- This part joins the magnet ring, the shaft and the propeller of a quadcopter's outrunner motor. Heights are from the motor's mounting face.
- Shaft: press seat 4.03 mm h6 from height 12.4, then a 3.6 mm pilot 0.7 mm long, ending at 17.4.
- Steel ring: 28 mm outside, 26.2 mm bore, from 4 to 14.
- Fourteen magnets inside the ring, 19 degrees wide each, tops at 12.3, evenly spaced.
- O-ring 4 x 1 mm on the upper bearing; it must be pressed down to height 12.3.
- Coils reach up to 13.9, out to 10 mm radius.
- Propeller: hub 7 mm high with a 5.05 mm bore, held by an M5 lock nut 7.1 mm high.
- 26,500 rpm, 13 N of lift, 0.16 N m, 0.25 N m of tilting couple; the coils need cooling air.
- Yearly need: 8,000.

Stud and crown are one piece of 7075-T6, so the stud cannot work loose from the rotor. It is turned, then milled, and anodised. Spigot, nose and shaft hole are cut in one chucking, so that they run true to each other.

The 4 mm hole grips the shaft by 0.010 to 0.030 mm. Its flat floor at 17.4 stops the pilot, which fixes how far the O-ring is squeezed. The floor lies 1.6 mm below the propeller's seat, so the stud's root stays solid.

The ring presses on a 26.24 mm spigot up to a shoulder at 14. The spigot's lower end is a comb, 1.5 mm high, that spaces the magnets.

The hollow's floor at 14.5 clears the coils by 0.6 mm. Three slotted spokes leave windows for air. Six grooves, 0.3 mm deep, leave teeth on the 12 mm seat that bite the hub. The M5 stud is 15 mm long, 0.9 mm more than hub and nut.

CAD program (CadQuery, mm):

```python
"""Bell."""

import math
import cadquery as cq

EDGE_BREAK = 0.2
BEARING_BORE = 4
STATOR_H = 7
POLES = 14
STATOR_Z = 5.3
STATOR_TOP = STATOR_Z + STATOR_H
MAGNET_ANGLE = 19
BELL_D, RING_Z, RING_H = 28, 4, 10
RING_BORE, RING_PRESS = 26.2, 0.04
COMB_H, COMB_PLAY = 1.5, 0.25  # teeth on the bell that space the magnets; their play in degrees
COMB_Z = STATOR_TOP - COMB_H
RING_TOP = RING_Z + RING_H
RIM_TOP, SEAT_Z, SEAT_D = 15.3, 19, 12
WINDOW_R, SPOKES = (6.2, 12), 3
SPOKE_SLOT = (8.6, 4.2, 2)  # radius, length, width
BELL_FLOOR, BELL_HUB_D, BELL_NOSE_D, BELL_NOSE_H = 14.5, 8, 6.4, 0.5
GRIP_GROOVES, GROOVE_R, GROOVE_W, GROOVE_DEPTH = 6, (5, 7), 2, 0.3  # leave teeth that drive the propeller
STUD_D = 5
STUD_L = 15
STUD_LEAD = 0.6
SHAFT_GRIP = 4.6
SHAFT_LEAD = 0.3
SHAFT_DRILL, SHAFT_DRILLED = 3.8, 5.1
SHAFT_TOP = STATOR_TOP + SHAFT_DRILLED


def both_sides(half):
    """Corners on one side of the x axis, followed by their mirror images."""
    return half + [(x, -y) for x, y in half[::-1]]


def turned(x, y, angle):
    c, s = math.cos(math.radians(angle)), math.sin(math.radians(angle))
    return x * c - y * s, x * s + y * c


def bell_windows():
    height = SEAT_Z - BELL_FLOOR
    floor = cq.Workplane("XY", origin=(0, 0, BELL_FLOOR))
    windows = floor.circle(WINDOW_R[1]).circle(WINDOW_R[0]).extrude(height)
    spoke = floor.polyline(both_sides([(4, 3.4), (13, 1.6)])).close().extrude(height)
    for k in range(SPOKES):
        windows = windows.cut(spoke.rotate((0, 0, 0), (0, 0, 1), k * 360 / SPOKES))
    windows = windows.edges("|Z").fillet(1.6)
    slots = floor.polarArray(SPOKE_SLOT[0], 0, 360, SPOKES).slot2D(*SPOKE_SLOT[1:]).extrude(height)
    return windows.union(slots)


def magnet_gap(inner, outer):
    """Corners of the gap between two teeth of the bell's comb."""
    return both_sides([turned(r, 0, -(MAGNET_ANGLE + COMB_PLAY) / 2) for r in (inner, outer)])


BELL_CROWN = [(BELL_D / 2, RIM_TOP - 0.3), (BELL_D / 2 - 0.3, RIM_TOP), (12.6, RIM_TOP), (11, 16.8), (SEAT_D / 2, SEAT_Z)]
STUD_TOP = SEAT_Z + STUD_L

spigot, bore, grip = (RING_BORE + RING_PRESS) / 2, BEARING_BORE / 2, STATOR_TOP + SHAFT_GRIP
bell = (
    cq.Workplane("XZ")
    .polyline([(bore, STATOR_TOP + SHAFT_LEAD), (bore + SHAFT_LEAD, STATOR_TOP), (WINDOW_R[1], STATOR_TOP), (WINDOW_R[1], COMB_Z), (spigot - EDGE_BREAK, COMB_Z),
               (spigot, COMB_Z + EDGE_BREAK), (spigot, RING_TOP), (BELL_D / 2, RING_TOP), *BELL_CROWN, (STUD_D / 2, SEAT_Z), (STUD_D / 2, STUD_TOP - STUD_LEAD),
               (STUD_D / 2 - STUD_LEAD, STUD_TOP), (0, STUD_TOP), (0, SHAFT_TOP), (SHAFT_DRILL / 2, SHAFT_TOP), (SHAFT_DRILL / 2, grip), (bore, grip)])
    .close()
    .revolve(360, (0, 0), (0, 1))
)

# a gap in the comb for each magnet
gap = cq.Workplane("XY", origin=(0, 0, COMB_Z)).polyline(magnet_gap(WINDOW_R[0], BELL_D / 2)).close().extrude(COMB_H)
for k in range(POLES):
    bell = bell.cut(gap.rotate((0, 0, 0), (0, 0, 1), k * 360 / POLES))

stator_top = cq.Workplane("XY", origin=(0, 0, STATOR_TOP))
# room for the coils
bell = bell.cut(stator_top.circle(WINDOW_R[1]).circle(BELL_HUB_D / 2).extrude(BELL_FLOOR - STATOR_TOP))
# only the nose bears on the O-ring
bell = bell.cut(stator_top.circle(BELL_HUB_D / 2).circle(BELL_NOSE_D / 2).extrude(BELL_NOSE_H))

bell = bell.cut(bell_windows())

grooves = (
    cq.Workplane("XY", origin=(0, 0, SEAT_Z))
    .polarArray(sum(GROOVE_R) / 2, 180 / GRIP_GROOVES, 360, GRIP_GROOVES)
    .slot2D(GROOVE_R[1] - GROOVE_R[0] + GROOVE_W, GROOVE_W)
    .extrude(-GROOVE_DEPTH)
)
result = bell.cut(grooves)
```
